A thin toothed cup turns the wave of a 100:1 strain wave gear into slow output. Depths count from its seat on the output flange to its mouth at 40.5 mm. At the seat a 25.99 mm spigot centres it, eight M8 screws on a 39 mm circle clamp it over a 52 mm face, and four 4.01 mm pins on 34 mm, each midway between two screws, reach 2.5 mm in for shocks. The screws are cut for 3 mm of grip here. Outside 65.6 mm the flange reaches up to 1.2 mm deep, and the cup must clear it. An 80 mm flexible bearing, 13 mm wide, fills the mouth and springs it 0.37 mm out at two places, at up to 4,800 rpm. The fixed ring has 202 teeth with tips at 82.88 mm, from 27.5 mm to beyond the mouth, and the round cup must slide through it. The housing's bore is 86 mm or more elsewhere. Repeated torque is 433 N m, in grease. Yearly need: 3,000.

Torque asks for thickness, while two flexings per input turn ask for a thin wall. Wall and diaphragm are 0.5 mm. The diaphragm's weakest circle, at 28 mm radius, sees 433,000 / (2π × 28² × 0.5) = 176 MPa of shear. The forging is 42CrMo4, tempered before cutting, because the finished wall would not bear a quench.

The 200 hobbed teeth are 14.5° involutes of module 0.4. A shift of 3.5 leaves a 0.9 mm rim under them, and tips at 82.84 mm pass the ring. They are 15 mm wide and run out over 2 mm into the wall. Flexing makes the cup a cone, so the flanks fall back by 0.13° from a crown 11 mm from the mouth.

The boss is 3 mm thick, with a 2 mm fillet. Its pin holes are 4.05 mm, which leaves centring to the spigot. Tumbling smooths the roots, but the repeated peak calls for shot peening and a fatigue test.

CAD program (build123d, mm):

```python
"""Flexspline. The toothed cup, round as it is made; the wave generator springs its rim oval and into mesh. Origin: the boss's face, which is the seat; depths run along -Z."""

import math
from build123d import *

BOSS_Z = 43  # the cup sits on the output ring; this height and the next count from the motor end of the gear unit
MOUTH_Z = 2.5  # open end of the cup
EDGE = 0.5  # chamfer of outer edges and lead-ins
BREAK = 0.3  # chamfer of small edges
CUP_TEETH = 200
MODULE, PRESSURE_ANGLE, SHIFT = 0.4, 14.5, 3.5
TOOTH_H, TOOTH_FILLET = 0.52, 0.12  # stub teeth on cup and ring, and the hob's corner
CROWN_ANGLE, CROWN_AT = 0.13, 11  # the flexed cup is a cone, so its flanks fall back at this angle from a crown so far from the mouth
REFERENCE_R = MODULE * CUP_TEETH / 2
CUP_ROOT_R = REFERENCE_R + MODULE * (SHIFT - 1.25)
CUP_TIP_D = 2 * (CUP_ROOT_R + TOOTH_H)
OUTPUT_BORE = 26  # H7
CUP_PCD = 39
CUP_SCREWS = 8
CUP_HOLE_D = 8.4
PIN_PCD = 34
PINS = 4
CUP_PIN_HOLE_D = 4.05  # the pins clock the cup and take a shock's torque, but leave the centring to the spigot
CUP_SCREW_ANGLE = 180 / CUP_SCREWS
CUP_BORE, CUP_WALL, CUP_CORNER = 80, 0.5, 2
CUP_L = BOSS_Z - MOUTH_Z
CROWN_Z = CROWN_AT - CUP_L  # in the cup
CUP_TEETH_W, CUP_RUN_OUT, CUP_LEAD = 15, 2, 0.2
BOSS_D, BOSS_T, BOSS_R = 52, 3, 2
MOUTH = 0.3  # countersink at the mouth of a hole, a side
UP = (Align.CENTER, Align.CENTER, Align.MIN)


def polar(r, angle):
    return r * math.cos(math.radians(angle)), r * math.sin(math.radians(angle))


def section(*corners):
    """Half section of a turned piece, from corners (diameter, z), or (diameter, z, chamfer), or (diameter, z, -radius)."""
    with BuildSketch(Plane.XZ) as sketch:
        Polygon(*[(d / 2, z) for d, z, *_ in corners], align=None)
        for d, z, *edge in corners:
            if edge:
                corner = sketch.vertices().sort_by_distance((d / 2, z, 0))[0]
                chamfer(corner, edge[0]) if edge[0] > 0 else fillet(corner, -edge[0])
    return sketch.sketch


def flank_lean(r):
    """The pressure angle of the cup's involute at the radius r, in radians."""
    return math.acos(REFERENCE_R * math.cos(math.radians(PRESSURE_ANGLE)) / r)


def half_tooth(r):
    """Half the thickness of the cup's tooth at the radius r, at its crown."""
    hob, lean = math.radians(PRESSURE_ANGLE), flank_lean(r)
    return r * ((math.pi / 2 + 2 * SHIFT * math.tan(hob)) / CUP_TEETH + math.tan(hob) - hob - math.tan(lean) + lean)


def cup_flank(z):
    """Five points (radius, angle) of the cup's flank at the height z: the root's fillet, then the involute."""
    lean = flank_lean(CUP_ROOT_R)
    foot, top = CUP_ROOT_R + TOOTH_FILLET * (1 - math.sin(lean)), CUP_ROOT_R + 1.1 * TOOTH_H
    fillet_points = [(CUP_ROOT_R + TOOTH_FILLET * (1 - math.cos(a)), half_tooth(foot) + TOOTH_FILLET * (math.cos(lean) - math.sin(a)))
                     for a in (0, math.pi / 4 - lean / 2)]
    crown = abs(z - CROWN_Z) * math.tan(math.radians(CROWN_ANGLE)) / REFERENCE_R
    return [(r, math.degrees(half / r - crown)) for r, half in fillet_points + [(r, half_tooth(r)) for r in (foot, (foot + top) / 2, top)]]


def toothed(teeth, side):
    """A disc with so many teeth of that flank."""
    rise, fall = [polar(r, -a) for r, a in side], [polar(r, a) for r, a in side[::-1]]
    with BuildLine() as tooth:
        for arc in (rise[:3], rise[2:], fall[:3], fall[2:]):
            ThreePointArc(*arc)
        Line(rise[-1], fall[0])
        Line(fall[-1], polar(side[0][0], 360 / teeth - side[0][1]))
    return Face(Wire([edge.rotate(Axis.Z, 360 * k / teeth) for k in range(teeth) for edge in tooth.edges()]))


outside = CUP_BORE + 2 * CUP_WALL
band, floor = CUP_TEETH_W - CUP_L, CUP_WALL - BOSS_T
with BuildPart() as cup:
    revolve(section(
        (OUTPUT_BORE, -BOSS_T, EDGE), (CUP_BORE, -BOSS_T, -CUP_CORNER), (CUP_BORE, -CUP_L, CUP_LEAD),
        (CUP_TIP_D, -CUP_L, BREAK), (CUP_TIP_D, band),
        (outside, band + CUP_RUN_OUT), (outside, floor, -CUP_CORNER - CUP_WALL), (BOSS_D, floor, -BOSS_R), (BOSS_D, 0, BREAK),
        (OUTPUT_BORE, 0, BREAK)), Axis.Z)
    with PolarLocations(CUP_PCD / 2, CUP_SCREWS, CUP_SCREW_ANGLE):
        Hole(CUP_HOLE_D / 2)
    with PolarLocations(PIN_PCD / 2, PINS):
        CounterSinkHole(CUP_PIN_HOLE_D / 2, CUP_PIN_HOLE_D / 2 + MOUTH, BOSS_T, 90)
    with BuildPart(mode=Mode.SUBTRACT):
        with Locations((0, 0, -CUP_L)):
            Cylinder(CUP_TIP_D / 2 + 1, CUP_TEETH_W + CUP_RUN_OUT, align=UP)
        loft([Pos(0, 0, z) * toothed(CUP_TEETH, cup_flank(z)) for z in (-CUP_L, CROWN_Z, band + CUP_RUN_OUT)], ruled=True, mode=Mode.SUBTRACT)

result = cup.part
```
